- Outer wall of one track frame on a tracked wheelchair platform. It holds the outer ends of shafts and cross rods.
- Datum: drive axis, 168 mm above ground; (forward, up) in mm.
- Drive bearing: two M10 bolts 99 apart, on a line 15° from level; the shaft's 36 mm end washer passes through.
- Cross rods with 14 mm pilots, 7 long: (198, 57), (278, −23), (535, 16.4), (832, −3), (912, 57).
- Bogie stop pins, 8.8 mm: (244, 17), (866, −43).
- Idler axle: M10 bolt at (1,106, 0), sliding 40 back and 30 forward, and removable forward. Its slider's tongue, 10.7 wide, moves with it, stands 7 deep in the plate and reaches 20 back from the bolt's axis.
- Tensioner block: two M6 screws at (1,023, ±14), reaching 7 mm into the plate.
- Fender: M8 at height 132, at −55, 175, 400, 710, 935 and 1,165.
- Load: up to 800 N at a bogie pivot; 1.5 kN rearward at the tensioner.
- Lower edge at least 100 above ground.
- Mud, salt, stones. 80 a year.

Nearly every interface is a hole in one plane, so a flat laser-cut plate does the job without a tool. 5052-H32 stands salt and mud bare.

The thickness of 8 mm follows from the joints: the rods' 7 mm pilots need a full seat, and the tensioner's M6 screws get 7 mm of thread. At a pivot, 800 N on 14 × 7 mm is only 8 MPa.

The plate measures 1,284 × 218 mm and its lower edge lies 112 mm above ground. An 11 mm slot, open at the front, lets the idler slide and come out with its axle. Pilot holes are 14.3 mm, so that five rods find their places together. The stop pins stand in 9 mm holes that belong to grids round the pivots.

Seven windows with rounded corners take out weight between the rods. The two M6 holes are drilled and tapped in a jig after cutting, and the edges are brushed.

CAD program (FreeCAD, mm):

```python
"""Outer plate. x runs forward and z up from the ground below the hull's middle; the drive axis is at x = -555, z = 168."""

import math
import FreeCAD as App
import Part
from FreeCAD import Vector

CLEAR = {3: 3.4, 4: 4.5, 5: 5.5, 6: 6.6, 8: 9, 10: 11}  # clearance holes, ISO 273
HULL_X = 642
DECK_Z, KEEL_Z = 330, 112
PLATE_T = 8
NOSE_X, NOSE_Z, PRONG_X, TAIL_X, TAIL_Z = 565, 192, 636, -580, 172
WINDOW_TOP, WINDOW_SILL, WINDOW_R = 260, 205, 3
DOWN_WINDOWS = ((-440, 160, 188), (-137, 195, 175), (137, 195, 175))  # middle, width, height of the tip
UP_WINDOWS, UP_WINDOW_W, UP_WINDOW_TOP = (-290, 0, 290), 108, 255
FRONT_WINDOW = (456, 194, 76)  # middle, width at the top and at the sill
RIM_BOLTS = (-610, -380, -155, 155, 380, 610)
RIM_BOLT_Z = 300
TIES = ((-357, 225), (357, 225))
GRID_X, GRID_Z, GRID_ROWS = 34, 20, (185, 165, 145, 125)  # rows of holes at the bogies and the return wheel
PITCH = 64
PITCHES = 43
CARCASS = 8
LUG_H = 12
RUN_Z = LUG_H + CARCASS  # the face that the wheels roll on
SPROCKET_TEETH = 8
GUIDE_TEETH = 6
SPROCKET_R = PITCH * SPROCKET_TEETH / math.tau - CARCASS / 2
GUIDE_R = PITCH * GUIDE_TEETH / math.tau  # it rolls on straight runs, where its shoulders must travel as far as its teeth
WHEEL_D = 125
TYRE_SQUASH = 0.5
WHEEL_R = WHEEL_D / 2 - TYRE_SQUASH  # under load
AXLE_Z, DRIVE_X, RETURN_X = 168, -555, -20
WHEEL_Z, GUIDE_Z, RETURN_Z = RUN_Z + WHEEL_R, RUN_Z + GUIDE_R, AXLE_Z + SPROCKET_R - GUIDE_R
BOGIES = {"front": ((277, 165), 403, 190), "rear": ((-277, 145), -143, -365)}  # pivot, x of the road wheels, x of the guide wheel
PILOT_D = 14
PILOT_PLAY = 0.3
UNIT_BOLTS = 99
UNIT_ANGLE = 15
SHAFT_HOLE = 55
SLOT_W = 11
SLACKEN = 40
SLIDER_REACH = 22
BLOCK_X = 468
BLOCK_SCREWS = 28


def polar(r, degrees, centre=(0, 0)):
    return centre[0] + r * math.cos(math.radians(degrees)), centre[1] + r * math.sin(math.radians(degrees))


def outline(*corners):
    """A solid as thick as the plate through corners (x, z, size), each rounded to its size."""
    spots, ends = [Vector(x, -PLATE_T / 2, z) for x, z, _ in corners], []
    for k, (_, _, size) in enumerate(corners):
        here = spots[k]
        back, on = (spots[k - 1] - here).normalize(), (spots[(k + 1) % len(spots)] - here).normalize()
        half = back.getAngle(on) / 2
        reach = size / math.tan(half)
        ends.append((here + back * reach, here + (back + on).normalize() * (size / math.sin(half) - size), here + on * reach))
    edges = []
    for (start, middle, end), (following, _, _) in zip(ends, ends[1:] + ends[:1]):
        edges.append(Part.Arc(start, middle, end).toShape())
        if (following - end).Length > 1e-6:
            edges.append(Part.LineSegment(end, following).toShape())
    return Part.Face(Part.Wire(edges)).extrude(Vector(0, PLATE_T, 0))


def holes(d, *points):
    """Cylinders for round holes through the plate at points (x, z)."""
    return [Part.makeCylinder(d / 2, PLATE_T, Vector(x, -PLATE_T / 2, z), Vector(0, 1, 0)) for x, z in points]


def wraps(wheels):
    """For wheels (x, z, r) in anticlockwise order: the angles at which a band meets and leaves each, and the straight that follows."""
    pairs = list(zip(wheels, wheels[1:] + wheels[:1]))
    leave = [math.atan2(b[1] - a[1], b[0] - a[0]) - math.acos((a[2] - b[2]) / math.dist(a[:2], b[:2])) for a, b in pairs]
    straights = [math.sqrt(math.dist(a[:2], b[:2]) ** 2 - (a[2] - b[2]) ** 2) for a, b in pairs]
    return [(leave[k - 1], leave[k - 1] + (leave[k] - leave[k - 1]) % math.tau, straights[k]) for k in range(len(wheels))]


def band_length(wheels):
    return sum(wheel[2] * (leave - meet) + straight for wheel, (meet, leave, straight) in zip(wheels, wraps(wheels)))


def taut(wheels_at, length, slack_x, tight_x):
    """The x of the adjustable wheel at which a band of this length is taut."""
    for _ in range(40):
        middle = (slack_x + tight_x) / 2
        slack_x, tight_x = (middle, tight_x) if band_length(wheels_at(middle)) < length else (slack_x, middle)
    return middle


def track_wheels(idler_x):
    rolling = [(DRIVE_X, AXLE_Z, SPROCKET_R), (BOGIES["rear"][2], GUIDE_Z, GUIDE_R), (BOGIES["front"][1], WHEEL_Z, WHEEL_R), (idler_x, AXLE_Z, SPROCKET_R)]
    return [(x, z, r + CARCASS / 2) for x, z, r in rolling]


IDLER_X = taut(track_wheels, PITCH * PITCHES, BLOCK_X, HULL_X)
UNIT_HOLES = [polar(UNIT_BOLTS / 2, UNIT_ANGLE + turn, (DRIVE_X, AXLE_Z)) for turn in (0, 180)]
BLOCK_HOLES = [(BLOCK_X, AXLE_Z + way * BLOCK_SCREWS / 2) for way in (-1, 1)]
ROD_ENDS = [*TIES, (RETURN_X, RETURN_Z), *[pivot for pivot, _, _ in BOGIES.values()]]


def plate_blank():
    """The outline, the front window and all the holes."""
    slot_end, mouth = IDLER_X - SLACKEN - SLIDER_REACH + 2, SLOT_W / 2
    middle, top, sill = FRONT_WINDOW
    blank = outline((-HULL_X, DECK_Z, 6), (-HULL_X, TAIL_Z, 50), (TAIL_X, KEEL_Z, 50), (NOSE_X, KEEL_Z, 50), (PRONG_X + 8, AXLE_Z - mouth, 4), (slot_end, AXLE_Z - mouth, mouth), (slot_end, AXLE_Z + mouth, mouth),
                    (PRONG_X - 12, AXLE_Z + mouth, 20), (HULL_X, NOSE_Z, 20), (HULL_X, DECK_Z, 6))
    blank = blank.cut(outline(*[(middle + half, z, WINDOW_R) for half, z in ((-top / 2, WINDOW_TOP), (-sill / 2, WINDOW_SILL), (sill / 2, WINDOW_SILL), (top / 2, WINDOW_TOP))]))
    blank = blank.cut(holes(CLEAR[8], *[(x, RIM_BOLT_Z) for x in RIM_BOLTS]))
    blank = blank.cut(holes(PILOT_D + PILOT_PLAY, *ROD_ENDS))
    for (x, _), _, _ in BOGIES.values():
        blank = blank.cut(holes(CLEAR[8], *[(x + math.copysign(column, x), z) for column in (0, GRID_X) for z in GRID_ROWS]))
    blank = blank.cut(holes(CLEAR[8], *[(RETURN_X + column, RETURN_Z - row * GRID_Z) for column in (0, GRID_X) for row in range(3)]))
    blank = blank.cut(holes(SHAFT_HOLE, (DRIVE_X, AXLE_Z)))
    blank = blank.cut(holes(CLEAR[10], *UNIT_HOLES))
    return blank.cut(holes(6, *BLOCK_HOLES))  # tapped M6


plate = plate_blank()
for x, width, tip in DOWN_WINDOWS:
    plate = plate.cut(outline((x - width / 2, WINDOW_TOP, WINDOW_R), (x, tip, WINDOW_R), (x + width / 2, WINDOW_TOP, WINDOW_R)))
for x in UP_WINDOWS:
    plate = plate.cut(outline((x - UP_WINDOW_W / 2, WINDOW_SILL, WINDOW_R), (x + UP_WINDOW_W / 2, WINDOW_SILL, WINDOW_R), (x, UP_WINDOW_TOP, WINDOW_R)))

result = plate.removeSplitter()
Part.show(result)
```
